Under a robot vacuum that drives forward at 0.22 m/s, this part forms the mouth: air must rush in from the front at 6 m/s or more, while dirt must not escape to the rear. From the robot's centre on the floor, the flat belly lies at z 13 with a throat at x 12.5 to 22.5, y ±23; a screwed frame, whose underside is at z 10, clamps the part in a recess 1.3 mm high, x 5 to 27.3 and y ±37.7, and has two slots across, 1.7 mm wide and 70.6 mm long, at x 10 and x 25. The fan draws 4 litres a second, sills of 10 mm pass beneath, grit wears it all its life, and the yearly need is 50,000.

Anything that reaches almost to the floor must bend over a 10 mm sill and come back, so the part is soft TPE. One moulding joins both lips to a flange, and the joint to the belly is sealed at the same time: the flange is 1.5 mm thick in a recess of 1.3 mm, so the frame squeezes it by 0.2 mm. An opening in the flange matches the throat.

The lips are 70 mm long and 1.3 mm thick at the root, and taper toward their tips, which helps them bend and leave the mould. The rear lip ends 0.3 mm above the floor and stops what the air has loosened. The front one ends at z 4, to let crumbs and air in. With the open ends between the lips and the slit under the rear one, the inlet is 70 x 4 + 2 x 13.7 x 10 + 70 x 0.3 = 575 mm², and 4 litres a second pass it at 7.0 m/s. A front lip as low as the rear one would shut out the crumbs.

The model, in FreeCAD:

```python
"""Scraper. Two soft lips on one flange make the mouth. The rear one ends just above the floor and stops the dirt; the air rushes in under the front one."""

import math

import FreeCAD as App
import Part
from FreeCAD import Vector

DRAFT = 1
BELLY_Z = 13
THROAT_X, THROAT_HALF = (12.5, 22.5), 23
MOUTH_HALF, LIP_T, SCRAPER_X, SCRAPER_HALF, SCRAPER_T = 35, 1.3, (5.2, 27.1), 37.5, 1.5
LIPS = [(10, 0.3), (25, 4)]  # x and lower edge of the lips behind and ahead of the mouth


def rect(x0, x1, y0, y1, z, r=0):
    if not r:
        points = [Vector(x0, y0, z), Vector(x1, y0, z), Vector(x1, y1, z), Vector(x0, y1, z)]
        return Part.makePolygon(points + points[:1])
    corners = [(x1 - r, y1 - r, 0), (x0 + r, y1 - r, 90), (x0 + r, y0 + r, 180), (x1 - r, y0 + r, 270)]
    arcs = [Part.makeCircle(r, Vector(x, y, z), Vector(0, 0, 1), a, a + 90) for x, y, a in corners]
    edges = []
    for arc, following in zip(arcs, arcs[1:] + arcs[:1]):
        start = arc.valueAt(arc.LastParameter)
        end = following.valueAt(following.FirstParameter)
        edges += [arc, Part.makeLine(start, end)]
    return Part.Wire(edges)


def block(x0, x1, y0, y1, z0, z1, r=0, draft=DRAFT):
    """The rectangle at z0, drawn in by the draft on its way to z1."""
    d = abs(z1 - z0) * math.tan(math.radians(draft))
    base = rect(x0, x1, y0, y1, z0, r)
    end = rect(x0 + d, x1 - d, y0 + d, y1 - d, z1, r - d if r else 0)
    return Part.makeLoft([base, end], True, True)


under = BELLY_Z - SCRAPER_T
scraper = block(*SCRAPER_X, -SCRAPER_HALF, SCRAPER_HALF, under, BELLY_Z, 1)
lips = [block(x - LIP_T / 2, x + LIP_T / 2, -MOUTH_HALF, MOUTH_HALF, under, z) for x, z in LIPS]
scraper = scraper.multiFuse(lips)

throat = Part.Face(rect(*THROAT_X, -THROAT_HALF, THROAT_HALF, under - 1, 2))
scraper = scraper.cut(throat.extrude(Vector(0, 0, SCRAPER_T + 2)))

result = scraper.removeSplitter()
Part.show(result)
```
